In front of each seal of a ball bearing goes a ring that turns with the shaft, throws off water and chaff, and shields the rubber. Measure from the ball plane, outward.

- It is held on the inner ring: a 62.4 mm seat from 10.2 to 12.3 mm, tapering to 62 mm at 13 mm. A shoulder rises inward of 10.2 mm.
- Around it stands the fixed seal case, with a wall of 75.8 mm inside diameter up to about 12 mm and a web whose outer face is at 9.9 mm.
- Rubber on that web reaches out to 10.7 mm, between 67.2 and 71 mm diameter. Don't touch it.
- Speed up to 2,300 r/min, with no slipping or working loose.
- Make 120,000 a year, on a press that cuts and flanges flat strip.

Flat strip and a simple press suggest a shallow channel: a ring of 0.5 mm DC01 with its hub and rim both flanged toward the bearing, then blackened.

The hub is sized to 62.33 mm, 0.07 mm under its seat, and is pressed up to the shoulder. The flange gives it 1.8 mm of straight grip, where a plain pierced edge would have only the sheet's thickness.

The rim is 74.8 mm across, which leaves a 0.5 mm gap inside the case's wall. It reaches in to 10.5 mm, 0.6 mm short of the web, so dirt must turn a corner before it finds the rubber. The flat face lies at 13 mm, and its underside clears the rubber by 1.8 mm. Inside bend radii are 0.5 mm, one thickness.

The part in build123d (millimetres):

```python
"""Slinger."""

from build123d import *

HUB_D = 62.4
HUB_Z = 10.2
SEAL_SEAT_D = 81.6
CASE_T = 0.4
CASE_BEND = 0.4
CASE_FOLD = 2 * CASE_BEND + CASE_T  # from wall to wall of a fold
CASE_D = SEAL_SEAT_D - 0.2  # as pressed it drops into its seat
CASE_WALL_D = CASE_D - 4 * CASE_FOLD - 2 * CASE_T
SLINGER_D, SLINGER_T, SLINGER_BEND, SLINGER_TOP = CASE_WALL_D - 1, 0.5, 0.5, 13
SLINGER_RIM_Z = 10.5  # the rim runs inside the case's wall as a labyrinth
PRESS_FIT = 0.07  # of the slinger's hub


def slinger_line():
    hub, rim, top = (HUB_D - PRESS_FIT + SLINGER_T) / 2, (SLINGER_D - SLINGER_T) / 2, SLINGER_TOP - SLINGER_T / 2
    with BuildLine() as line:
        FilletPolyline((hub, HUB_Z), (hub, top), (rim, top), (rim, SLINGER_RIM_Z), radius=SLINGER_BEND + SLINGER_T / 2)
    return line.wire()


middle = slinger_line()
thickness = SLINGER_T

with BuildPart() as ring:
    with BuildSketch(Plane.XZ):
        sweep(middle.perpendicular_line(thickness, 0), middle)
    revolve(axis=Axis.Z)

result = ring.part
```
